Under the wing of a small drone, this cross-frame stands between two floor plates and the deck that carries the wing, and ties both to the pod's thin shells. Taking height from the top of the floor plates, the deck's underside is at 93.8 mm and has a slot of 20 × 3 mm in the middle; the deck is 3 mm thick; the plates are 6 mm thick, start 30 mm each side of centre and are slotted from 44 mm out to the shell; the shell's inside is about 48 mm from centre at the plates and 35 mm at the deck. A removable belly cover, 52 mm wide, passes beneath with leads on top of it up to 13.6 mm high, five more leads of up to 4 mm run through the middle between 35 and 75 mm, and a hard landing presses the deck down with 350 N, spread over its width. Thirty a year.

Leads and the belly cover need the middle, while the load can travel near the shells, so the frame is a ring. I cut it by laser from 3 mm plywood, which bonds well to the deck, plates and shells.

Below, an arch 60 mm wide and 16.8 mm high leaves 4 mm beside the cover and 3 mm over its leads. Above it, a window of 56 × 57 mm with 14 mm corners passes the other five. Between them is a bar 10 mm deep, and another 10 mm bar lies under the deck. Of the 350 N, some 280 N falls on that top bar's 56 mm span. As a simple beam it sees 280 × 56 / 8 / 50 mm³ = 39 MPa, before the deck glued on top helps; good plywood bears that along its face grain, so the face grain must run across the pod.

A 20 mm tab enters the deck, and a narrow foot on each side enters the floor plates. They place the frame while the glue sets.

The model, in CadQuery:

```python
"""Middle frame (2), a ring between the floor plates, here called longerons, and the deck; it arches over the belly cover. What is numbered 3 belongs to a similar frame further aft.
The pod, and the names that end in _Y or _Z, have y aft and z up. In the frame itself x runs across, y up and z forward; the top of the floor plates, from which the brief measures heights, lies at y = 53.2."""

import math
import cadquery as cq

GLUE = 0.1  # bond line
SEAM = 0.2
PLY = 3  # frames, trays and ribs
POD_WALL = 1.2
POD_ROWS = [(208, 18, 66, 100, 108, 0, 0), (208, 31, 38, 88, 137, 0, 0.8), (230, 45, 14, 60, 176, 0, 1), (270, 55, 0, 35, 187, 0, 1), (335, 57, -2, 30, 187, 0, 1), (400, 57, -2, 30, 187, 0, 1),
            (465, 56, -2, 30, 188, 0, 1), (510, 55, 1, 30, 190, 0, 1), (545, 53, 4, 44, 192, 0, 1), (590, 51, 6, 44, 194, 0.03, 1), (660, 49, 10, 44, 196, 0.1, 1), (740, 47, 13, 44, 196, 0.35, 1),
            (798, 46, 15, 44, 196, 0.54, 1), (818, 46, 15, 44, 196, 0.56, 1), (827, 45, 16, 44, 195, 0.56, 1), (828, 37, 24, 48, 187, 0.56, 1)]
POD_LEAN_Z, POD_DRAFT = 51, 0.05
BELLY_Z = {"front": 31, "stern": 45}
FLOOR = 2
LONGERON_Z = BELLY_Z["stern"] + FLOOR + SEAM
LONGERON_T = 6
LONGERON_X = (35, 30)
DECK_Z = 150
FRAME_Y = (247, 431, 646, 742)
FRAME_ARCH_Z = 70
TAB = 20
SIDES = (1, -1)


def bezier(poles, t):
    n = len(poles) - 1
    return [sum(math.comb(n, i) * (1 - t) ** (n - i) * t**i * p[k] for i, p in enumerate(poles)) for k in range(len(poles[0]))]


def faired(rows, s):
    """The row at s on the cubic B-spline that these rows control."""
    k = min(int(s), len(rows) - 2)
    u = s - k
    rows = [[2 * a - b for a, b in zip(*rows[:2])], *rows, [2 * b - a for a, b in zip(*rows[-2:])]]
    weights = ((1 - u) ** 3, 3 * u**3 - 6 * u**2 + 4, -3 * u**3 + 3 * u**2 + 3 * u + 1, u**3)
    return [sum(f * v for f, v in zip(weights, column)) / 6 for column in zip(*rows[k:k + 4])]


def rounded(width, height, radius, at=(0, 0)):
    """A cutter through the frame with round corners."""
    return cq.Workplane("XY").center(*at).rect(width, height).extrude(PLY).edges("|Z").fillet(radius)


LAST_ROW = len(POD_ROWS) - 1
AROUND = 8  # steps from chine to top


def pod_point(s, t):
    """A point of the pod's outside: s counts the rows, t runs up its side."""
    y, w, _, chine, top, lean, _ = faired(POD_ROWS, s)
    poles = [(w, chine), (w, chine + 0.16 * (top - chine)), (0.97 * w, chine + 0.62 * (top - chine)), (0.6 * w, top - 0.035 * w), (0, top)]
    x, z = bezier(poles, t)
    return cq.Vector(x, y + lean * (z - POD_LEAN_Z) + POD_DRAFT * x * (1 - 2 * s / LAST_ROW), z)


def pod_normal(s, t):
    return (pod_point(s + 0.01, t) - pod_point(s - 0.01, t)).cross(pod_point(s, t + 0.01) - pod_point(s, t - 0.01)).normalized()


POD_FIT = POD_WALL + GLUE


def wall_point(y, t):
    """Across and up, the point of the pod's inside at y."""
    fore, aft = 1, LAST_ROW - 1
    for _ in range(50):
        s = (fore + aft) / 2
        p = pod_point(s, t) - pod_normal(s, t) * POD_FIT
        if p.y < y:
            fore = s
        else:
            aft = s
    return p.x, p.z


def frame_outline(y):
    """The pod's inside at the frame's smaller face, the aft one, from chine to near the top."""
    right = [wall_point(y + PLY, k / AROUND) for k in range(AROUND)]
    left = [(-x, z) for x, z in reversed(right)]
    steps = list(range(AROUND))
    return (
        cq.Workplane("XY")
        .moveTo(*left[-1])
        .lineTo(*right[0])
        .spline(right, parameters=steps)
        .lineTo(*left[0])
        .spline(left, parameters=steps)
        .close()
        .extrude(PLY)
    )


FRAME_FEET = {2: [(s * (LONGERON_X[1] + 24), 20) for s in SIDES], 3: [(s * (LONGERON_X[1] + 18), 20) for s in SIDES]}  # middle and width of what enters the longerons
number = 2

low, top = LONGERON_Z + LONGERON_T, DECK_Z - PLY
sill = {2: FRAME_ARCH_Z, 3: low}[number]

frame = cq.Workplane("XY").center(0, (low + top) / 2).rect(200, top - low).extrude(PLY)
for x, z, width, height in [(0, top, TAB, PLY), *((x, low, width, LONGERON_T) for x, width in FRAME_FEET[number])]:
    frame = frame.union(cq.Workplane("XY").center(x, z).rect(width, 2 * height).extrude(PLY))

frame = (
    frame.intersect(frame_outline(FRAME_Y[number]))
    .cut(rounded(56, top - sill - 20, 14, (0, (sill + top) / 2)))
    .cut(rounded(2 * LONGERON_X[1], 2 * sill, 6))
)

result = frame
```
